We need the front side bar of a drone's hexagonal frame. It ties two corner pieces together and closes the gap between two decks 38 mm apart. Measure from the bar's middle. The corners have rebates 7 mm deep with shoulders 202.2 mm apart, and the bar's outer face should lie flush. Their M3 threads sit 96 mm to each side, at heights -14, 0 and 14 mm. Each deck is held by two M3 screws, 31 mm to each side and 3.5 mm behind the outer face.

A speed controller with a 66 x 30 mm heat plate is taped to the inner face, centred 48 mm to one side, and relies on the bar for cooling. A 2.5 mm beacon lead leaves through the middle in a blind rubber bushing, 26 mm across, made for a 20 mm hole in a 1.5 mm wall. Every gram counts. 50 a year.

The rebates and decks fix the envelope at 202 x 38 x 7 mm. What remains open is where to remove metal. The controller needs a flat, closed inner face, so I pocket from outside only, 5.5 mm deep, and leave a 1.5 mm floor. That floor also suits the bushing.

The two outer bays keep crossed ribs 3 mm wide, which brace the bar between its corners. The middle bay is one plain pocket of 54 x 31 mm, because ribs would run into the 26 mm bushing. It alone saves about 25 g. Webs 8 mm wide stand between the bays, and the tapped holes for the deck screws run into them, with 2.5 mm of metal on each side of a 3 mm hole.

At 50 a year, milling from 6061 flat bar needs no tooling. Corners of 1.6 mm radius in the ribbed bays suit a small end mill. Three clearance holes at each end take the corner screws.

The model, in CadQuery:

```python
"""Nose member: x runs along it from its middle, y is up from mid-height, and its outer face lies on z = 0."""

import math
import cadquery as cq

CLEAR = {2: 2.4, 2.5: 2.9, 3: 3.4, 4: 4.5, 5: 5.5}
TAP_DEPTH = {2.5: 7.5, 3: 8.5, 4: 11.5, 5: 15}
FRAME_H = 38
HALF = FRAME_H / 2
MEMBER_L, MEMBER_T, MEMBER_FLOOR = 202, 7, 1.5
BAY_PITCH, BAY_L, BAY_H, RIB, POCKET_R = 62, 54, 31, 3, 1.6
MEMBER_SCREW_S, MEMBER_SCREW_Z = 96, (-14, 0, 14)
GROMMET_HOLE = 20
SIDES = (1, -1)


def truss_pockets():
    """The four triangles of one bay."""
    bay = cq.Sketch().rect(BAY_L, BAY_H)
    for side in SIDES:
        bay = bay.rect(2 * BAY_L, RIB, angle=side * math.degrees(math.atan2(BAY_H, BAY_L)), mode="s")
    return bay.reset().vertices().fillet(POCKET_R).reset()


bays = SIDES
through = [(0, 0, GROMMET_HOLE)]

triangles = truss_pockets()
middle_pocket = cq.Sketch().rect(BAY_L, BAY_H).vertices().fillet(4).reset()

side = (
    cq.Workplane("XY")
    .box(MEMBER_L, FRAME_H, MEMBER_T, centered=(True, True, False))
    .translate((0, 0, -MEMBER_T))
    .pushPoints([(place * BAY_PITCH, 0) for place in bays])
    .placeSketch(triangles)
    .cutBlind(-(MEMBER_T - MEMBER_FLOOR))
    .pushPoints([(0, 0)])
    .placeSketch(middle_pocket)
    .cutBlind(-(MEMBER_T - MEMBER_FLOOR))
    .pushPoints([(s * MEMBER_SCREW_S, z) for s in SIDES for z in MEMBER_SCREW_Z])
    .circle(CLEAR[3] / 2)
    .cutBlind(-MEMBER_T)
)
for edge in SIDES:
    side = side.cut(
        cq.Workplane("XZ", origin=(0, edge * HALF, 0))
        .pushPoints([(s * BAY_PITCH / 2, -MEMBER_T / 2) for s in SIDES])
        .circle(3 / 2)
        .extrude(edge * TAP_DEPTH[3])
    )
for x, y, d in through:
    side = side.cut(cq.Workplane("XY").center(x, y).circle(d / 2).extrude(-MEMBER_T))

result = side
```
